Two of these close the sides of an oil-filled worm gearbox that tilts a welding table, and each carries one bearing of the wheel. Take the housing's side face as datum, outward positive. The housing has a 206 mm bore and four M10 threads at ±83 mm both ways. A 30214 bearing (70 × 125 × 26.25 mm) has the back of its cup at +4 mm, with a 0.5 mm shim behind. The 70 mm shaft runs out to +26 mm on one side and further on the other, and needs a 70 × 90 × 10 mm seal. The wheel's flange turns at −24 mm. On one side two opposite 16 mm pins stand out of it to −8 mm, on a 77 mm radius; they swing 90 degrees and must be stopped about 3 degrees past each end, at up to 2,500 N m together. The bearing load is about 10 kN. One design serves both sides; 400 are needed a year.

One piece has to centre a bearing, seal a shaft and stop the wheel. Cast iron suits this: the lugs and raised hub come from the sand, and both sides are then turned.

A 205.88 mm spigot centres the cover in the housing, with an O-ring groove in it. The 124.98 mm bearing seat is ground and ends at +4.5 mm, which leaves room for the shim. The seal sits behind it against a floor at +20 mm.

The inner end reaches −21 mm, 3 mm short of the wheel's flange. Two grooves, 17 mm wide and 14 mm deep, are milled into it on the 77 mm radius. They take 13 mm of each pin. At 2,500 N m each pin presses with 2,500 / (2 × 0.077) = 16 kN, or 78 MPa on the iron. About 6 mm of wall remains between groove and bearing seat.

Lugs of 14 mm radius carry the bolts outside the 220 mm flange. The grooves stay empty on the side without pins.

CAD program (OpenSCAD, mm):

```openscad
/* Tilt cover. */

$fn = 240;
eps = 0.01;

TILT_RANGE = 90;
FIT = 0.02;  // pressed bearing rings on ground seats, and dowels in holes reamed under size
WIDE_PILOT = 0.12;
LEAD_IN = 0.8;  // chamfer on seats and shoulders
SHIM = 0.5;  // chosen at assembly to set the play of taper roller bearings, and to centre each wheel on its worm

// nitrile, in the spigot of each gearbox cover, squeezed 20 %
O_RING_DEEP = 2;
O_RING_LOW = -4.65;
O_RING_HIGH = -1.5;

CLEAR_10 = 11;

B30214_OD = 125;
WHEEL_SEAL_D = 70;
WHEEL_SEAL_OD = 90;

TILT_RIM_CIRCLE = 77;
TILT_PIN_D = 16;
TILT_PINS = 2;

CASE_MOUTH = 206;

COVER_D = 220;
COVER_LUG = 14;
COVER_SCREWS = [for (x = [-83, 83], y = [-83, 83]) [x, y]];
COVER_T = 12;
COVER_BOSS = 124;
COVER_HIGH = 26;
COVER_RING = 21;
COVER_BACK = 4;
COVER_SEAL_FLOOR = 20;

// hard stop: the wheel's two pins run in grooves of the outer cover, and meet their ends together
STOP_PAST = 3;
STOP_GROOVE = TILT_PIN_D + 1;
STOP_DEEP = 14;

// Half section (radius, z) of the turned body.
module tilt_cover_section() {
    c = LEAD_IN;
    nose = CASE_MOUTH / 2 - 3;
    spigot = (CASE_MOUTH - WIDE_PILOT) / 2;
    boss = COVER_BOSS / 2;
    seat = (B30214_OD - FIT) / 2;
    seat_end = COVER_BACK + SHIM;
    seal = WHEEL_SEAL_OD / 2;
    bore = WHEEL_SEAL_D / 2 + 2;

    polygon([
        // outside, going up
        [nose - c, -COVER_RING], [nose, -COVER_RING + c],
        [nose, -8],
        [spigot - c, -8], [spigot, -8 + c],
        [spigot, 0],
        [COVER_D / 2, 0], [COVER_D / 2, COVER_T],
        [93, COVER_T], [89, 15], [boss, 16],
        [boss, COVER_HIGH - c], [boss - c, COVER_HIGH],
        // bore, going down
        [bore + c, COVER_HIGH], [bore, COVER_HIGH - c],
        [bore, COVER_SEAL_FLOOR + c], [bore + c, COVER_SEAL_FLOOR],
        [seal, COVER_SEAL_FLOOR],
        [seal, 9 + c], [seal + c, 9],
        [56, 9],
        [56, seat_end + c], [56 + c, seat_end],
        [seat, seat_end],
        [seat, -COVER_RING + c], [seat + c, -COVER_RING]
    ]);
}

// Half section of the groove for the O-ring.
module o_ring_groove(bore) {
    translate([bore / 2 - O_RING_DEEP, O_RING_LOW])
        square([5, O_RING_HIGH - O_RING_LOW]);
}

// A round flange with a lug at each screw.
module lugged(d, lug, points, blend = 8) {
    offset(r = -blend) offset(delta = blend) {
        circle(d = d);
        for (p = points) translate(p) circle(lug);
    }
}

// A slot of width w along an arc of radius r, between the angles a and b.
module slot_arc(r, w, a, b, step = 1) {
    polygon([
        for (t = [a + step : step : b - step]) (r + w / 2) * [cos(t), sin(t)],
        for (t = [0 : 5 : 180]) r * [cos(b), sin(b)] + w / 2 * [cos(b + t), sin(b + t)],
        for (t = [b - step : -step : a + step]) (r - w / 2) * [cos(t), sin(t)],
        for (t = [180 : 5 : 360]) r * [cos(a), sin(a)] + w / 2 * [cos(a + t), sin(a + t)]
    ]);
}

module stop_grooves() {
    for (i = [0 : TILT_PINS - 1])
        rotate(i * 360 / TILT_PINS)
            slot_arc(TILT_RIM_CIRCLE, STOP_GROOVE, -STOP_PAST, TILT_RANGE + STOP_PAST);
}

difference() {
    union() {
        linear_extrude(COVER_T)
            difference() {
                lugged(COVER_D + 1, COVER_LUG, COVER_SCREWS);
                circle(COVER_D / 2 - 5);
            }
        rotate_extrude()
            difference() {
                tilt_cover_section();
                o_ring_groove(CASE_MOUTH);
            }
    }

    for (p = COVER_SCREWS)
        translate([p[0], p[1], -eps])
            cylinder(d = CLEAR_10, h = COVER_T + 2 * eps);

    translate([0, 0, -COVER_RING - eps])
        linear_extrude(STOP_DEEP + eps)
            stop_grooves();
}
```
